570 W from power transistors must pass into 200 m³/h of outdoor air rising in a duct, through a piece that also closes a window of 244 × 380 mm in a sealed box's back. From the window's middle (across/up, mm), M4 screws from the box side sit at ±128/±196, ±128/±39, ±128/±117 and ±43/±196, and M4 pillars at 0/−181, −115/−126, 117/−109, 0/−39, ±115/−22, ±115/185, 23/52, 23/125, 117.5/45.5 and 117.5/113.5. M3 screws hold transistors at ±71 ± 12.7 and ±71 ± 38.1 across, −179 and −39 up, clips at ±71 ± 25.4 across, −13, 55 and 123 up, and a sensor at −63/109. The duct is 88 mm deep from the sealing face, its outlet starts at 174 up, and there a 4 mm plate and the bracket's lip behind it need the rearmost 16 mm. Yearly need: 50,000.

No thread may leak into the duct, so all are blind: 7.5 mm of thread in a 10 mm base. The base measures 274 × 410 mm, which gives the seal a 15 mm land round the window.

Twenty-two fins, 1.5 mm thick and 75 mm tall, stand at 12.8 mm pitch. They offer 22 × 2 × 0.075 × 0.41 = 1.35 m², or 1.33 m² after the cut at their top. The gaps total 21 × 11.3 × 75 = 17,800 mm², so the air runs at about 3 m/s at most. The fins are cooler toward their tips, so they count for about 81% of their area, 1.08 m²; the base between them adds 21 × 0.0113 × 0.41 = 0.10 m². At an estimated 20 W/m²K, 570 W lifts the base about 24 K above the air. Overall depth is 85 mm, 3 mm short of the duct's back. The top 28 mm of the fins are cut back by 15 mm, which leaves plate and lip 18 mm.

The material is 6063-T6, for conduction. The fins are skived from a plate first, as that bows it; then its other side is skimmed flat, drilled and tapped. They stay one with the base, without a joint in the heat path.

CAD program (FreeCAD, mm):

```python
"""Heat sink. The transistors' face lies on z = 0; x runs across and y up, and the window's middle is at x = 45, y = 463."""

import FreeCAD as App
import Part
from FreeCAD import Vector


def row(middle, pitch, count):
    return [middle + pitch * (k - (count - 1) / 2) for k in range(count)]


def grid(across, up):
    return [(a, b) for b in up for a in across]


def grown(span, by):
    return span[0] - by, span[1] + by, span[2] - by, span[3] + by


def corners(span, inset):
    inner = grown(span, -inset)
    return grid(inner[:2], inner[2:])


PITCH = {3: 0.5, 4: 0.7, 5: 0.8, 6: 1, 8: 1.25, 10: 1.5}
THREAD_DEPTH = 7.5  # blind threads in aluminium
SINK, FINS, FIN_PITCH, FIN_T = (-92, 182, 258, 668), 22, 12.8, 1.5
SINK_Y = (SINK[0] + SINK[1]) / 2
SINK_BASE = 10
FIN_H = 75
SINK_SCREW_IN = 9
HOOK_ROOM, HOOK_ROOM_Z = 15, 640  # the fins are cut back behind the outlet, for the wall bracket's lip
SINK_SCREW_LINE = grown(SINK, -SINK_SCREW_IN)
SINK_Z = (SINK[2] + SINK[3]) / 2
SINK_SCREWS = corners(SINK, SINK_SCREW_IN) + grid(SINK_SCREW_LINE[:2], row(SINK_Z, 78, 4)) + grid(row(SINK_Y, 86, 2), SINK_SCREW_LINE[2:])
PIN_PITCH = 2.54
CLIP_OFF = 18
DEVICE_PITCH, BANK_PITCH = 10 * PIN_PITCH, 142
BANK_Y = row(SINK_Y, BANK_PITCH, 2)
DEVICE_Y = [y for bank in BANK_Y for y in row(bank, DEVICE_PITCH, 4)]
PAIR_Y = [y for bank in BANK_Y for y in row(bank, 2 * DEVICE_PITCH, 2)]
TALL_PILLARS = [(SINK_Y, 282), (-70, 337), (162, 354), *grid((-70, 160), (441, 648))]
BATTERY_PILLARS = TALL_PILLARS[:3] + [(SINK_Y, 424)]
POWER_PILLARS = TALL_PILLARS[3:] + grid([68], (515, 588)) + grid([162.5], (508.5, 576.5))
THERMISTOR = (-18, 572)
BRIDGE_Z = 354
MOSFET_Z = row(BRIDGE_Z, 140, 2)
ROW_Z = row(536, 68, 3)
CLIP_SCREWS = grid(PAIR_Y, [z - CLIP_OFF for z in ROW_Z])
MOSFET_SCREWS = grid(DEVICE_Y, MOSFET_Z)
DEVICE_SCREWS = MOSFET_SCREWS + CLIP_SCREWS + [THERMISTOR]
DOWN = Vector(0, 0, -1)


def panel(span, z, height):
    left, right, bottom, top = span
    return Part.makeBox(right - left, top - bottom, height, Vector(left, bottom, z))


def blind_threads(places, d):
    holes = []
    for x, y in places:
        top = Vector(x, y, 0)
        thread = Part.makeCylinder(d / 2, THREAD_DEPTH, top, DOWN)
        core = Part.makeCylinder((d - PITCH[d]) / 2, THREAD_DEPTH + 1.5 * PITCH[d], top, DOWN)
        holes.append(thread.fuse(core))
    return holes


sink = panel(SINK, -SINK_BASE, SINK_BASE)
sink = sink.cut(blind_threads(SINK_SCREWS + BATTERY_PILLARS + POWER_PILLARS, 4))
sink = sink.cut(blind_threads(DEVICE_SCREWS, 3))
fins = [
    panel((x - FIN_T / 2, x + FIN_T / 2, *SINK[2:]), -SINK_BASE - FIN_H, FIN_H)
    for x in row(SINK_Y, FIN_PITCH, FINS)
]
sink = sink.multiFuse(fins).removeSplitter()
sink = sink.cut(panel((*SINK[:2], HOOK_ROOM_Z, SINK[3]), -SINK_BASE - FIN_H, HOOK_ROOM))

result = sink.removeSplitter()
Part.show(result)
```
